This panel is the top of a welder's cabinet: a flat roof with a service lid, a sloping control desk and a short front face.

Datum: the cabinet's middle and the roof's outer face; x runs forward.
- Two side plates, with inner faces 417 mm apart, follow the outline: roof from x = -430 to 220, slope down to x = 430 at 90 below, then upright to 150 below.
- The rear cover starts 15.5 mm below the roof.
- The lid is 603 x 388 mm, from x = -403 to 200, and needs 2 mm all round. Gutters are welded under the opening's edge.
- The control panel is 400 x 200 mm, centred on the slope, with M4 screws at 380 x 180. Its devices reach 166 mm to each side of the centre and 78 up and down the slope.
- Two handles on the front face take M6 screws at 41 and 169 mm either side of the middle, 104 below the roof. They are pulled with up to 300 N, which plates welded behind the face spread.
- Water gets spilled on it. 400 a year.

Spilled water decides the layout: roof, slope and front face are one sheet, so no seam crosses the top. The only outer welds run along the two side plates. The sheet is 1.5 mm DC01, laser-cut flat with all its openings, given three folds, welded and then coated.

It is 417 mm wide, to drop between the side plates. A 15 mm lip turns down at the rear and stiffens that edge over the cover. The slope comes out at 23°.

The lid's opening is 607 x 392 mm. It leaves strips only 12.5 mm wide at the sides, which rely on the gutters and side plates welded to them. The desk's opening is 356 x 160 mm. It clears the devices and still leaves about 18 mm from its rounded corners to the screw centres. Those four holes are 5.4 mm for M4 clinch nuts, since 1.5 mm sheet is too thin for a good thread. The handles' screws pass through 6.6 mm holes, and the plates behind spread their pull.

The control panel overlaps its opening by only 20 mm at the top, so water running down the slope would creep under a bare panel to the switches. A 3 mm bead of neutral-cure silicone therefore runs all round the panel's edge, and another round each of its four screw heads, whose holes lie inside the first. They are laid once the panel is screwed down: the screws also earth it through bare metal seats, which silicone must not get under. Whenever the panel comes off, the beads are cut and laid afresh.

The model, in CadQuery:

```python
"""Hood top. Rear lip, top, slope and nose in one sheet with three folds, welded between the sides."""

import math
import cadquery as cq

WALL = 1.5
CLEAR = {2.5: 2.9, 3: 3.4, 4: 4.5, 5: 5.5, 6: 6.6}
CLINCH = {4: (5.4, 7.9, 2), 5: (6.4, 8.7, 2), 6: (8.7, 11, 4)}  # hole, body, height
HALF_L, HALF_W = 430, 210
DECK_Z, TOP_Z = 570, 720
SLOPE_X, NOSE_Z = 220, 630
SLOPE_ANGLE = math.atan2(TOP_Z - NOSE_Z, HALF_L - SLOPE_X)
LID_X, LID_HALF, LID_GAP = (-403, 200), 194, 2
CONSOLE_HOLES = (380, 180)
CONSOLE_WINDOW = (356, 160)
BOW_Y = 105
BOW_Z = 616
BOW_HOLES = 128
BACK_LIP = 15


def pair(pitch, at=(0, 0)):
    return [(at[0] - pitch / 2, at[1]), (at[0] + pitch / 2, at[1])]


BOW_SCREWS = pair(BOW_HOLES, (-BOW_Y, BOW_Z)) + pair(BOW_HOLES, (BOW_Y, BOW_Z))


def round_bends(sheet, points, r):
    """Round the bends that run along y through the (x, z) points."""
    edges = [sheet.edges(cq.selectors.NearestToPointSelector((x, 0, z))).val() for x, z in points]
    return sheet.newObject(edges).fillet(r)


# Sheet profile: outer face, then inner face
nose = NOSE_Z - TOP_Z
end = DECK_Z - TOP_Z
outer = [(-HALF_L, -BACK_LIP), (-HALF_L, 0), (SLOPE_X, 0), (HALF_L, nose), (HALF_L, end)]
inner = [
    (-HALF_L + WALL, -BACK_LIP),
    (-HALF_L + WALL, -WALL),
    (SLOPE_X - WALL * math.tan(SLOPE_ANGLE / 2), -WALL),
    (HALF_L - WALL, nose - WALL * math.tan((math.pi / 2 - SLOPE_ANGLE) / 2)),
    (HALF_L - WALL, end),
]
piece = cq.Workplane("XZ").polyline(outer + inner[::-1]).close().extrude(HALF_W - WALL, both=True)
piece = round_bends(piece, outer[1:-1], 2 * WALL)
piece = round_bends(piece, inner[1:-1], WALL)

# Lid opening
lid = (
    cq.Workplane("XY", origin=(sum(LID_X) / 2, 0, 0))
    .sketch()
    .rect(LID_X[1] - LID_X[0] + 2 * LID_GAP, 2 * (LID_HALF + LID_GAP))
    .vertices()
    .fillet(2)
    .finalize()
    .extrude(3, both=True)
)

# Console window and its clinch holes, square to the slope.
# At assembly the console's edge and screw heads are sealed with silicone.
slope = cq.Plane(
    origin=((SLOPE_X + HALF_L) / 2, 0, nose / 2),
    xDir=(0, 1, 0),
    normal=(math.sin(SLOPE_ANGLE), 0, math.cos(SLOPE_ANGLE)),
)
console = (
    cq.Workplane(slope)
    .sketch()
    .rect(*CONSOLE_WINDOW)
    .vertices()
    .fillet(5)
    .finalize()
    .extrude(3, both=True)
)
console_holes = (
    cq.Workplane(slope)
    .rect(*CONSOLE_HOLES, forConstruction=True)
    .vertices()
    .circle(CLINCH[4][0] / 2)
    .extrude(3, both=True)
)

# Bow screws through the nose
bow_holes = (
    cq.Workplane("YZ", origin=(HALF_L, 0, 0))
    .pushPoints([(y, z - TOP_Z) for y, z in BOW_SCREWS])
    .circle(CLEAR[6] / 2)
    .extrude(3, both=True)
)

result = piece.cut(lid).cut(console).cut(console_holes).cut(bow_holes)
```
